A short mast with a satellite receiver stands beside a sheet-metal hood on a survey boat. Design what holds it there, upright, and lets it be turned and taken out with one screw.

Datum: mast axis, x aft, y outward from the hood. The mast is an aluminium tube, 18 mm across. Two 4 mm leads come out of its foot, each with a plug 18.8 mm across. The hood's outer face is at y −15 and ends at x −24. Behind it a backing plate has two M5 threads, at x −74 and −52, both level with the middle of your part. Aft of the mast nothing is in the way for 40 mm.

People will grab the mast: allow 100 N outward, 204 mm above your part's middle. Outdoors, fresh water, two a year.

The grab sets everything: 100 N x 204 mm = 20.4 N m, which twists whatever joins mast and screws. An arm 9 mm thick and 16 high sees about 20,400 / 311 mm³ = 66 MPa in shear. 6061-T6 carries that; a printed arm of this size would not.

It is milled from a block, with inside corners of 3.5 mm for the cutter, then tumbled and powder-coated with the bore plugged: 0.06 to 0.08 mm of powder all round would leave the bore narrower than the tube. The arm lies flat on the hood and reaches x −82, past both screws. They sit 8 mm above its lower edge, so the twist pulls each with about 1.3 kN, and the outward force brings the nearer one to about 1.6 kN. M5 holds both.

The bore is 18.1 mm. A 4.5 mm slit runs aft through a 14 mm thick lug and leaves jaws of 4.75 mm, and one M4 screw at x 21 pinches it shut on the tube.

The leads set the slit's width. Their 18.8 mm plugs don't pass the bore, so the leads have to leave through the slit, and one of 3 mm would be 1 mm too narrow for them. At 4.5 mm, less up to 0.16 mm for the powder on its two faces, it clears a 4 mm lead by 0.34 mm. With the M4 screw drawn out and the mast lifted clear, the leads slip out aft, one after the other.

The model, in CadQuery:

```python
"""Mast clamp."""

import math

import cadquery as cq

CLEAR = {3: 3.4, 4: 4.5, 5: 5.5}
MAST_OUT = 15
CLAMP_H = 16
CLAMP_ARM = 82
CLAMP_ARM_T = 9
CLAMP_LUG = 27
CLAMP_LUG_T = 14
CLAMP_SLIT = 4.5  # lets the mast's 4 mm leads out
CLAMP_SCREWS, CLAMP_PINCH, CLAMP_BORE = (-74, -52), 21, 18.1


def on_ring(edge):
    """Whether an upright edge lies on the outside of the ring."""
    c = edge.Center()
    return abs(math.hypot(c.x, c.y) - (MAST_OUT - 1)) < 0.01


arm = (
    cq.Workplane("XY", origin=(-CLAMP_ARM, -MAST_OUT, 0))
    .box(CLAMP_ARM + 4, CLAMP_ARM_T, CLAMP_H, centered=False)
    .edges("|Z")
    .fillet(2)
)
lug = (
    cq.Workplane("XY")
    .box(CLAMP_LUG, CLAMP_LUG_T, CLAMP_H, centered=(False, True, False))
    .edges("|Z")
    .fillet(2)
)
slit = cq.Workplane("XY").box(
    2 * CLAMP_LUG, CLAMP_SLIT, CLAMP_H, centered=(False, True, False)
)

clamp = (
    cq.Workplane("XY")
    .circle(MAST_OUT - 1)
    .extrude(CLAMP_H)
    .union(arm)
    .union(lug)
    .edges("|Z")
    .filter(on_ring)
    .fillet(3.5)  # round inside corners for the cutter
)
bore = cq.Workplane("XY").circle(CLAMP_BORE / 2).extrude(CLAMP_H)
clamp = clamp.cut(bore).cut(slit)

side = cq.Workplane("XZ", origin=(0, 0, CLAMP_H / 2))
screws = (
    side.pushPoints([(x, 0) for x in CLAMP_SCREWS])
    .circle(CLEAR[5] / 2)
    .extrude(2 * MAST_OUT, both=True)
)
pinch = (
    side.pushPoints([(CLAMP_PINCH, 0)])
    .circle(CLEAR[4] / 2)
    .extrude(2 * MAST_OUT, both=True)
)

result = clamp.cut(screws).cut(pinch)
```
